A brass striker housing stands in the sand of a fuse, close to where arcs burn. It needs an insulating cover that also keeps the sand out.

Take the housing's closed end as zero and measure back along it. It is 6.2 mm across for 18.9 mm and then widens. In the middle of the closed end is a 0.8 hole. A 0.25 wire leaves through it, leaning 6 degrees, from a point on the axis 0.5 inside. The wire is threaded in with a 0.45 head on it, and when it melts its stub must slip out freely.

The covered housing is pushed through a 7.3 opening. The sand grains are 0.3 to 0.4. The first arcs start 4 mm beyond the closed end, and in a long overload it gets to about 200 °C.

The cover has to stay put without glue. Please plan for 100,000 a year.

Heat, insulation and a grip without glue all suit silicone rubber, moulded as a cup.

The bore is 5.8, so it is stretched by 0.4 over the 6.2 housing and holds itself there. The wall is 0.5. Stretched, the cup measures about 7.15 across and still passes the 7.3 opening; the outer edge of its closed end is rounded by 0.5 to lead it in.

It is 19.5 long with a 1 mm floor, so it covers 18.5 mm of the housing and stops just short of where that widens. The floor is thicker than the wall because it faces the arcs.

The throat is 0.5. The wire's 0.45 head passes, and the stub can leave. The wire leans to one side, which leaves a gap of about 0.28 on the other at the outer end, just less than the smallest grain, so the seal is to be tested. Where the leaning wire touches the rim of the throat, the rubber gives way.

CAD program (build123d, mm):

```python
"""Seal boot, its closed end on z = 0; the striker housing, here called the guide, has its closed end at z = 1 and runs up from there."""

from build123d import *

GUIDE_D = 6.2
BOOT_L, BOOT_T, BOOT_FLOOR = 19.5, 0.5, 1
BOOT_TIGHT = 0.4  # it is stretched over the guide
BOOT_D = GUIDE_D - BOOT_TIGHT + 2 * BOOT_T
THROAT_D = 0.5  # the gap round the wire is finer than the sand


def plug(diameter, length, radius):
    """A cylinder that stands on its rounded end."""
    with BuildPart() as form:
        with BuildSketch():
            Circle(diameter / 2)
        extrude(amount=length)
        fillet(form.edges().sort_by(Axis.Z)[0], radius)
    return form.part


with BuildPart() as boot:
    add(plug(BOOT_D, BOOT_L, BOOT_T))
    with Locations((0, 0, BOOT_L)):
        Hole((GUIDE_D - BOOT_TIGHT) / 2, BOOT_L - BOOT_FLOOR)
    Hole(THROAT_D / 2)

result = boot.part
```
